The end housing of a robot is made of two plastic shells that meet at the middle, with a removable hood on top. At the back, this part holds the shells together and gives the hood's screws something to bite. Heights are above the floor.

- Shells: 4 mm ABS, 2 mm apart at the middle, top edge at 770 mm.
- Hood: 4 mm ABS, lower edge at 772 mm, with two holes for 4.8 × 19 mm tapping screws, 45 mm either side of the middle and 790 mm high.
- Both inner faces are curved and lean; their surfaces are given as drawings.
- A fan and its duct fill the space below 724 mm.
- The hood comes off for service; the shells stay together.
- Each screw holds up to 50 N.
- Damp air. A hundred a year.

Three curved walls meet here, so the part copies their inner faces. That makes printing in PA12 the natural choice: the curves need no tool, and nylon takes tapping screws well.

It is 114 mm wide and has two pads. The lower one spans the seam between the shells from 730 to 771 mm and is bonded to both, with 0.1 mm left for glue. It stays 6 mm above the fan's space. The upper one, from 773 to 802 mm, lies behind the hood and isn't glued, so the hood can come off.

A neck 12 mm thick joins the pads at their inner side. In front of it a 2 mm slot stays open, about level with the gap between the covers.

The upper pad has two pilot holes of 3.7 mm, square to the hood's face. The screws bite about 15 mm deep, which suits a joint that is opened again and again.

The model, in CadQuery:

```python
"""Back joiner."""

import math
import cadquery as cq

WALL = 4  # formed ABS and printed nylon
BOND = 0.1  # glue line
PILOT = 3.7  # for 4.8 mm screws in plastic
HOUSING_RADII = [330, 120, 110, 340, 150, 50, 500]
HOUSING_PLANS = [
    (70, [(0, -900), (110, -884), (180, -845), (212, -745), (218, -590), (190, -480), (0, -445)]),
    (380, [(0, -960), (126, -931), (206, -881), (240, -750), (246, -585), (212, -465), (0, -432)]),
    (600, [(0, -954), (128, -926), (212, -878), (250, -750), (260, -578), (220, -460), (0, -427)]),
    (900, [(0, -880), (110, -858), (165, -822), (190, -735), (195, -595), (175, -492), (0, -458)]),
]
HOOD_PLANS = [
    (410, [(0, -966), (128, -937), (217, -887), (270, -750), (280, -575), (238, -448), (0, -412)]),
    (620, [(0, -953), (126, -925), (208, -877), (250, -750), (258, -578), (218, -461), (0, -428)]),
    (900, [(0, -930), (116, -904), (182, -858), (196, -740), (198, -595), (178, -490), (0, -456)]),
]
HOOD_BACK_Z = 772
HOOD_SCREW_X, HOOD_SCREW_Z = 45, 790


def block(x, y, z):
    return cq.Workplane(origin=(x[0], y[0], z[0])).box(x[1] - x[0], y[1] - y[0], z[1] - z[0], centered=False)


def square_to(body, start, end):
    """The plane that touches a curved cover where a line from outside meets it."""
    inside = cq.Edge.makeLine(cq.Vector(*start), cq.Vector(*end)).intersect(body)
    point = min((v.Center() for v in inside.Vertices()), key=lambda p: (p - cq.Vector(*start)).Length)
    cover = cq.Workplane(obj=body).faces("not %PLANE").val()
    return cq.Plane(origin=point, normal=cover.normalAt(point))


def smooth_ring(half, z, inset):
    """One closed curve through a half outline with its corners rounded, and through its mirror image."""
    # the way each side faces, with the mirrored sides next to both ends
    facing = [math.atan2(a[0] - b[0], b[1] - a[1]) for a, b in zip(half, half[1:])]
    facing = [-math.pi - facing[0]] + facing + [math.pi - facing[-1]]
    edges, last = [], None
    for (x, y), radius, a, b in zip(half, HOUSING_RADII, facing, facing[1:]):
        middle, reach = (a + b) / 2, radius / math.cos((b - a) / 2)
        centre = cq.Vector(x - reach * math.cos(middle), y - reach * math.sin(middle), z)
        # the end corners stop at the mirror plane
        a, b = max(a, -math.pi / 2), min(b, math.pi / 2)
        start, mid, end = [
            centre + cq.Vector(math.cos(t), math.sin(t), 0) * (radius - inset) for t in (a, (a + b) / 2, b)
        ]
        if last is not None:
            edges.append(cq.Edge.makeLine(last, start))
        edges.append(cq.Edge.makeThreePointArc(start, mid, end))
        last = end
    right = cq.Wire.assembleEdges(edges)
    points = right.positions([k / 28 for k in range(29)])
    points = points if points[0].y > points[-1].y else points[::-1]
    points += [cq.Vector(-p.x, p.y, z) for p in points[-2:0:-1]]
    return cq.Wire.assembleEdges([cq.Edge.makeSpline(points, periodic=True, parameters=list(range(57)))])


def housing_body(inset=0):
    return cq.Solid.makeLoft([smooth_ring(half, z, inset) for z, half in HOUSING_PLANS])


def hood_walls(inset=0):
    return cq.Solid.makeLoft([smooth_ring(half, z, inset) for z, half in HOOD_PLANS])


def hood_screw_planes():
    hood = hood_walls()
    return [square_to(hood, (x, 0, HOOD_SCREW_Z), (x, -700, HOOD_SCREW_Z)) for x in (-HOOD_SCREW_X, HOOD_SCREW_X)]


def make_back_joiner():
    half, back = HOOD_SCREW_X + 12, -474
    lower = cq.Workplane(obj=housing_body(WALL + BOND)).intersect(
        block((-half, half), (back, -400), (730, HOOD_BACK_Z - 1))
    )
    upper = cq.Workplane(obj=hood_walls(WALL + BOND)).intersect(
        block((-half, half), (back, -400), (HOOD_BACK_Z + 1, HOOD_SCREW_Z + 12))
    )
    web = block((4 - half, half - 4), (back, back + 12), (HOOD_BACK_Z - 10, HOOD_BACK_Z + 10))
    joiner = lower.union(web).union(upper)
    for plane in hood_screw_planes():
        joiner = joiner.cut(cq.Workplane(plane).circle(PILOT / 2).extrude(-22))
    return joiner


result = make_back_joiner()
```
